- Job: join one end of a robot's upper arm tube to a joint housing, so that the arm comes off with its screws only slackened.
- Datum: the housing's seat, with heights along the tube and angles from the locating screw.
- Housing: a socket 109 mm across and 5 mm deep. Ten M4 screws stand in it on a 97 mm circle, every 30° except 0° and 180°. Their heads have 8 mm washers, are reached by a spanner from the side and pull 4.5 kN each.
- An M2.5 locating screw comes in radially at 0°, 2.7 mm up.
- Wires pass through the middle, sealed from the screws by an 83 × 1 mm O-ring.
- Tube: 86 mm outside, bored to 77 mm for 26 mm, starting at 12 mm. Two 4 mm dowels cross it at 90° and 270°, 7 mm from its end.
- Load: 207 N m in bending or twist.
- 4,000 a year.

Screws that stay in place call for keyholes. Each head drops through a 9 mm hole, and a 12° twist brings its shank into a 4.5 mm slot. That twist is 10 mm of travel, so the washer ends on solid rim, clear of the large hole.

The washer then bears on about 25 mm² beside the slot, which gives 4,500 / 25 = 180 MPa. I therefore choose 7075-T6, turned, with the slots milled. The plate is 6 mm thick and 108.85 mm across. By friction at 0.15 the ten screws hold 10 × 4,500 × 0.15 × 0.0485 = 327 N m.

Behind the plate the body narrows to 86 mm, which leaves the washers 1.5 mm and lets the spanner in. A spigot of 76.88 mm, 25 mm long, is bonded into the tube; 207 N m of twist loads the bond with 0.9 MPa. The crossing dowel holes are cut 0.03 mm tight. The 69 mm bore leaves the spigot a wall of almost 4 mm and the wires ample room.

The part in CadQuery (millimetres):

```python
"""Upper arm flange."""

import math
import cadquery as cq

PITCH = {2: 0.4, 2.5: 0.45, 3: 0.5, 4: 0.7, 5: 0.8, 6: 1, 8: 1.25}
CLEARANCE = {2: 2.2, 2.5: 2.9, 3: 3.4, 4: 4.5, 5: 5.5, 6: 6.6, 8: 9}
RUN_OUT = 2  # pitches drilled past a blind thread
COUPLING_PLAY = 0.15  # off a keyhole flange, which enters a milled socket
DOWEL, DOWEL_GRIP = 4, 0.03  # a dowel's tight hole is cut with an undersize reamer
LEAD_IN = 0.5

SPIGOT = 109  # diameter of output flange and housing nose
LIP = 5  # depth of a port's socket
PLATE = 6  # thickness of a keyhole flange
SCREW = 4  # thread of coupling, reducer, output and support screws
COUPLING_PCD = 97
KEYHOLE = 9
FACE_RING = 83  # O-ring in a keyhole flange's face

COUPLING_ANGLES = [a for a in range(0, 360, 30) if a % 180]
TWIST = 12
LOCATOR = 2.5
LOCATOR_DEPTH = 5.5
LOCATOR_UNDER = 2.3  # from the lip's edge
THIN_CORD, THIN_GROOVE = 1, (1.5, 0.8)
UPPER_TUBE, UPPER_WALL = 86, 5
TUBE_SHOULDER, TUBE_SPIGOT, SPIGOT_WALL, TUBE_BOND = 12, 25, 4, 0.12  # bonded spigots
UPPER_PIN_AT = 7

UPPER_SPIGOT = UPPER_TUBE - 2 * UPPER_WALL + 1 - TUBE_BOND
BORE = round(UPPER_SPIGOT) - 2 * SPIGOT_WALL


def polar(radius, angle):
    return radius * math.cos(math.radians(angle)), radius * math.sin(math.radians(angle))


def coupling_groove():
    """For the O-ring that shuts the keyholes off from the wire way."""
    width, depth = THIN_GROOVE
    middle = FACE_RING + THIN_CORD
    return cq.Workplane("XY").circle((middle + width) / 2).circle((middle - width) / 2).extrude(depth)


def keyhole():
    r, w = COUPLING_PCD / 2, CLEARANCE[SCREW] / 2
    slot = (
        cq.Workplane("XY")
        .moveTo(r - w, 0)
        .threePointArc(polar(r - w, TWIST / 2), polar(r - w, TWIST))
        .lineTo(*polar(r + w, TWIST))
        .threePointArc(polar(r + w, TWIST / 2), (r + w, 0))
        .threePointArc((r, -w), (r - w, 0))
        .close()
        .extrude(PLATE)
    )
    head = cq.Workplane("XY").moveTo(*polar(r, TWIST)).circle(KEYHOLE / 2).extrude(PLATE)
    return slot.union(head)


def locator_hole():
    """Blind thread with the tap drill's run-out."""
    rim = cq.Workplane("YZ", origin=(SPIGOT / 2, 0, LIP - LOCATOR_UNDER))
    thread = rim.circle(LOCATOR / 2).extrude(-LOCATOR_DEPTH)
    drill = rim.circle((LOCATOR - PITCH[LOCATOR]) / 2).extrude(-LOCATOR_DEPTH - RUN_OUT * PITCH[LOCATOR])
    return thread.union(drill)


flange = (
    cq.Workplane("XY")
    .circle((SPIGOT - COUPLING_PLAY) / 2)
    .extrude(PLATE)
    .faces(">Z").workplane()
    .circle(UPPER_TUBE / 2)
    .extrude(TUBE_SHOULDER - PLATE)
    .faces(">Z").workplane()
    .circle(UPPER_SPIGOT / 2)
    .extrude(TUBE_SPIGOT)
    .faces(">Z").workplane()
    .hole(BORE)
)
flange = flange.faces("<Z or >Z").edges(cq.selectors.RadiusNthSelector(0)).chamfer(1)
flange = flange.faces("<Z").edges(cq.selectors.RadiusNthSelector(-1)).chamfer(LEAD_IN)
flange = flange.faces(">Z").edges(cq.selectors.RadiusNthSelector(-1)).chamfer(LEAD_IN)

flange = flange.cut(coupling_groove())
for angle in COUPLING_ANGLES:
    flange = flange.cut(keyhole().rotate((0, 0, 0), (0, 0, 1), angle))

cross_hole = (
    cq.Workplane("XZ", origin=(0, 0, TUBE_SHOULDER + UPPER_PIN_AT))
    .circle((DOWEL - DOWEL_GRIP) / 2)
    .extrude(UPPER_TUBE / 2 + 1, both=True)
)
flange = flange.cut(cross_hole).cut(locator_hole())

result = flange
```
